Please cover the underside of a waterproof tabletop robot, where a loudspeaker fires down through a 34 mm hole in the case floor.

Datum: the hole's axis, y to the rear, heights from the table. The floor is at 21.4 mm. The cone's edge hangs to 23.2 mm and needs 3 mm free below it. Stay above 15 mm, and inside the 62.4 mm circle of the leg wall.

Three legs, 11.4 mm across and widening to 15.4 mm at that wall, stand on a 28.4 mm radius: one at the rear, two at 60 degrees from the front. Keep open the screw wells at (±19.4, 19.4), 6.4 mm wide, the 2 mm vent at (-28, 0), and the USB cover, 9.2 by 13.6 mm, centred on (26, 0), with its finger tab, which reaches back to y = 11.8. That cover's strap, 3.4 by 1 mm, runs to (13.2, 15.8), where you hold its 5 mm end disc and 3 mm stud. The floor has 1.6 mm pilot holes at (±9.4, -26.6) and (±8.3, 24).

Fingers must stay out and water must drain. 20,000 a year.

One moulded ABS disc does all of this: 61.6 mm across, 2 mm thick, from a two-plate mould whose core forms the slots.

A flat disc against the floor would leave only 1.8 mm under the cone. The middle is therefore dished by 1.8 mm, which gives about 3.5 mm and puts the lowest face 17.6 mm above the table.

Four rings of slots, 2.2 mm wide, keep fingers out and let water through. Six spokes of 1.6 mm tie the rings together. The slots open about 410 mm², or 45% of the speaker's hole.

The rim is notched for the legs, the two screw wells and the USB cover, and has a hole for the vent. A recess 0.8 mm deep takes the end of the 1 mm strap and nips it by 0.2 mm against the floor, while its stud sits in a 3.3 mm hole. The rest of the strap hangs free in an open slot. Four 2.3 mm holes pass thread-forming screws.

The part in CadQuery (millimetres):

```python
"""Grille."""

import math
import cadquery as cq


def spot(radius, azimuth):
    """A place in plan; the azimuth runs from the face (-y) toward +x."""
    return radius * math.sin(math.radians(azimuth)), -radius * math.cos(math.radians(azimuth))


def pair(x, y):
    return [(x, y), (-x, y)]


ROOT_R = 0.5
LEGS = (60, 180, 300)
FOOT_CIRCLE_R = 28.4
COLUMN_D = 11
BLEND_W = 14.2
WELL_D = 6.3
UNDER_Z = 21.4
CASE_SCREWS = [spot(FOOT_CIRCLE_R, 60), spot(FOOT_CIRCLE_R, -60), *pair(19.4, 19.4)]
VENT_AT = (-28, 0)
VENT_D = 2
SCREW_HOLE_D = 2.3
GRILLE_D, GRILLE_T, GRILLE_DROP, GRILLE_DISH_D, GRILLE_FLAT_D = 61.6, 2, 1.8, 40, 33
GRILLE_SLOT_RS, GRILLE_SLOT_W, GRILLE_SPOKES, GRILLE_SPOKE_W = (3.6, 7.2, 10.8, 14.4), 2.2, 6, 1.6
GRILLE_SCREWS = [*pair(9.4, -26.6), *pair(8.3, 24)]
USB_X = 26.3
USB_POCKET = (8.6, 12.4)
BUNG_LAP = 0.6
BUNG_PLAY = 0.4
TETHER_W, TETHER_T, TETHER_GRIP, TETHER_ROOT, TETHER_END, TETHER_END_D = 3.4, 1, 0.2, (23.2, 0.5), (13.2, 15.8), 5
TETHER_HELD = 3.2
STUD_D = 3
STUD_PLAY = 0.3
FEET = [spot(FOOT_CIRCLE_R, a) for a in LEGS]

# the USB plug's tether, from its end; x points along it
TETHER_L = math.dist(TETHER_ROOT, TETHER_END)
TETHER_PLANE = cq.Plane(
    origin=(TETHER_END[0], TETHER_END[1], UNDER_Z),
    xDir=(TETHER_ROOT[0] - TETHER_END[0], TETHER_ROOT[1] - TETHER_END[1], 0),
    normal=(0, 0, 1),
)


def tether(play, depth):
    """The USB plug's tether, with the disc at its end, down from the underside."""
    disc = cq.Workplane(TETHER_PLANE).circle(TETHER_END_D / 2 + play).extrude(-depth)
    strap = cq.Workplane(TETHER_PLANE).moveTo(TETHER_L / 2, 0).rect(TETHER_L, TETHER_W + 2 * play).extrude(-depth)
    return disc.union(strap)


low = UNDER_Z - GRILLE_T
flat, dish = GRILLE_FLAT_D / 2, GRILLE_DISH_D / 2
grille = (  # dished, to clear the cone
    cq.Workplane("XZ")
    .polyline([
        (0, low - GRILLE_DROP),
        (flat + 0.6, low - GRILLE_DROP),
        (dish + 0.6, low),
        (GRILLE_D / 2, low),
        (GRILLE_D / 2, UNDER_Z),
        (dish, UNDER_Z),
        (flat, UNDER_Z - GRILLE_DROP),
        (0, UNDER_Z - GRILLE_DROP),
    ])
    .close()
    .revolve(360, (0, 0, 0), (0, 1, 0))
)

top = cq.Workplane("XY", origin=(0, 0, UNDER_Z))

# ring slots, parted by the spokes
bar = top.rect(2 * flat, GRILLE_SPOKE_W).extrude(-5)
spokes = bar
for i in range(1, GRILLE_SPOKES // 2):
    spokes = spokes.union(bar.rotate((0, 0, 0), (0, 0, 1), i * 360 / GRILLE_SPOKES))
for r in GRILLE_SLOT_RS:
    slots = (
        top.circle(r + GRILLE_SLOT_W / 2)
        .circle(r - GRILLE_SLOT_W / 2)
        .extrude(-5)
        .cut(spokes)
        .edges("|Z")
        .filter(lambda e: math.hypot(e.Center().x, e.Center().y) > GRILLE_SLOT_RS[0])
        .fillet(ROOT_R)
    )
    grille = grille.cut(slots)

# notches for the legs
grille = grille.cut(top.pushPoints(FEET).circle(COLUMN_D / 2 + 0.6).extrude(-5))

for x, y in CASE_SCREWS[2:]:  # for the rear case screws
    grille = grille.cut(
        top.transformed(rotate=(0, 0, math.degrees(math.atan2(y, x))))
        .moveTo(math.hypot(x, y) + WELL_D / 2, 0)
        .slot2D(2 * WELL_D + 0.6, WELL_D + 0.6)
        .extrude(-5)
    )

for a in LEGS:  # for the columns' blends
    y = -FOOT_CIRCLE_R + 1.2
    w = (BLEND_W + 5) / 2
    grille = grille.cut(
        top.transformed(rotate=(0, 0, a))
        .polyline([(-w, y - 4), (w, y - 4), (w - 4, y), (4 - w, y)])
        .close()
        .extrude(-5)
    )

x = USB_X - USB_POCKET[0] / 2 - BUNG_LAP - 0.5  # and for the USB plug, its tether and its tab
half = TETHER_W / 2 + BUNG_PLAY
held = TETHER_PLANE.toWorldCoords((TETHER_HELD, half))
grille = grille.cut(
    top.polyline([
        (x, FEET[0][1]),
        (x + 12, FEET[0][1]),
        (x + 12, CASE_SCREWS[2][1]),
        CASE_SCREWS[2],
        (held.x, held.y),
        (x, TETHER_ROOT[1]),
    ])
    .close()
    .extrude(-5)
)
grille = grille.cut(
    cq.Workplane(TETHER_PLANE).moveTo(TETHER_HELD + TETHER_L / 2, 0).rect(TETHER_L, 2 * half).extrude(-5)
)
grille = grille.cut(top.pushPoints([TETHER_END]).circle((STUD_D + STUD_PLAY) / 2).extrude(-5))

grille = grille.cut(top.pushPoints([VENT_AT]).circle(VENT_D / 2 + 0.2).extrude(-5))
grille = grille.cut(top.pushPoints(GRILLE_SCREWS).circle(SCREW_HOLE_D / 2).extrude(-5))

# holds the end of the plug's tether
grille = grille.cut(tether(0.15, TETHER_T - TETHER_GRIP))

result = grille
```
